This piece straddles a servo and swings the next link of a robot's arm or neck; 60 a year are needed, for indoor use. On one side it is driven by a disc horn 20 mm across, with four M2 threads on a 14 mm circle and an M3 screw in its centre. On the other side, 51 mm from the horn's face, ends a post that carries a flanged bearing, 3 x 8 x 4 mm with a flange 9.5 x 0.9 mm. The next link's bracket bolts on with four M3 screws on a 10 mm square, its face 34 mm from the pivot. A cover is held by one M3 screw on each side, 25 mm from the pivot. The servo stalls at 1.5 N m, and a blocked hand, 136 mm beyond the pivot, can push with 15 N parallel to it. It must serve left and right arms.

Two legs and a back, bent from one strip of 2 mm 5052-H32, do the whole job. The bearing's flange rests on the outside of its leg, so the leg's outer face lies 51 + 4 - 0.9 = 54.1 mm from the horn. That leaves 52.1 mm between the legs.

Both legs have the same holes: a 7.99 mm seat that grips the 8 mm bearing, and four 2.2 mm holes for the horn. Either leg can go on the horn, so one part suits both arms. The seats are reamed in line after bending, because bending alone would not align them.

The legs are 25 mm wide with round ends. The back is the weakest place: the side push makes the legs pull and press on it with 15 x 136 / 54 = 38 N. At the bracket's screws that gives 38 x 22 / ((25 - 6.8) x 2² / 6) = 69 MPa, about a third of yield. Holes for clinched nuts take the cover's screws.

CAD program (build123d, mm):

```python
"""Fork. The pivot is the z axis, the back lies toward +x; z = 0 is midway between the legs, 26.05 mm from the horn's face."""

import math
from build123d import *

SHEET = 2
M2_CLEAR = 2.2
M3_CLEAR = 3.4
CLINCH_D = 4.2
PRESS = 0.01
HORN_FACE = 44.5
HORN_R = 7
BOLT_PITCH = 10  # square of four M3 that joins the brackets
HOLDER_BACK = 4.5
IDLER_D = 8
IDLER_WIDTH = 4
IDLER_FLANGE = (9.5, 0.9)
POST_LENGTH = 4  # M3 self-clinching standoff in the back of the bracket that holds the servo; the idler bearing stands on it
FORK_WIDTH, FORK_LENGTH, FORK_SCREW = 25, 34, 25
FORK_SPAN = HORN_FACE + HOLDER_BACK + POST_LENGTH + IDLER_WIDTH - IDLER_FLANGE[1]
SMALL_LEAD_IN = 0.3


def grid(pitch_x, pitch_y, x=0, y=0):
    return [(x + i * pitch_x / 2, y + j * pitch_y / 2) for i in (-1, 1) for j in (-1, 1)]


def polar(r, angle):
    return (r * math.cos(math.radians(angle)), r * math.sin(math.radians(angle)))


HORN_HOLES = [polar(HORN_R, 90 * k) for k in range(4)]
BOLT_HOLES = grid(BOLT_PITCH, BOLT_PITCH)


def bent(points, thick=SHEET):
    """The section of a sheet bent at right angles, to a radius of one thickness; the points lie along the middle of its thickness."""
    corners = [Vector(*p) for p in points]
    ways = [(b - a).normalized() for a, b in zip(corners, corners[1:])]
    lefts = [Vector(-way.Y, way.X) * thick / 2 for way in ways]
    shifts = [lefts[0], *(a + b for a, b in zip(lefts, lefts[1:])), lefts[-1]]
    with BuildSketch() as section:
        Polygon(*[c - s for c, s in zip(corners, shifts)], *[c + s for c, s in zip(corners, shifts)][::-1])
        for corner, shift, before, after in zip(corners[1:], shifts[1:], ways, ways[1:]):
            inward = shift * before.cross(after).Z
            fillet(vertices().sort_by_distance(corner + inward)[0], thick)
            fillet(vertices().sort_by_distance(corner - inward)[0], 2 * thick)
    return section.sketch


IDLER_SEAT_D = IDLER_D - PRESS

leg, back = (FORK_SPAN - SHEET) / 2, FORK_LENGTH - SHEET / 2
with BuildPart() as fork:
    with BuildSketch(Plane.XZ):
        add(bent([(0, leg), (back, leg), (back, -leg), (0, -leg)]))
    extrude(amount=FORK_WIDTH / 2, both=True)
    with Locations((0, 0, -leg), (0, 0, leg)):
        Cylinder(FORK_WIDTH / 2, SHEET)
    with Locations(Plane.XY.offset(FORK_SPAN / 2), Plane.YX.offset(FORK_SPAN / 2)):
        CounterSinkHole(IDLER_SEAT_D / 2, IDLER_SEAT_D / 2 + SMALL_LEAD_IN, 2 * SHEET, 90)
    with Locations(HORN_HOLES):
        Hole(M2_CLEAR / 2)
    with Locations((FORK_SCREW, 0)):
        Hole(CLINCH_D / 2)  # for the nuts of the cover's screws
    with Locations(Plane.YZ.offset(back)), Locations(BOLT_HOLES):
        Hole(M3_CLEAR / 2, SHEET)

result = fork.part
```
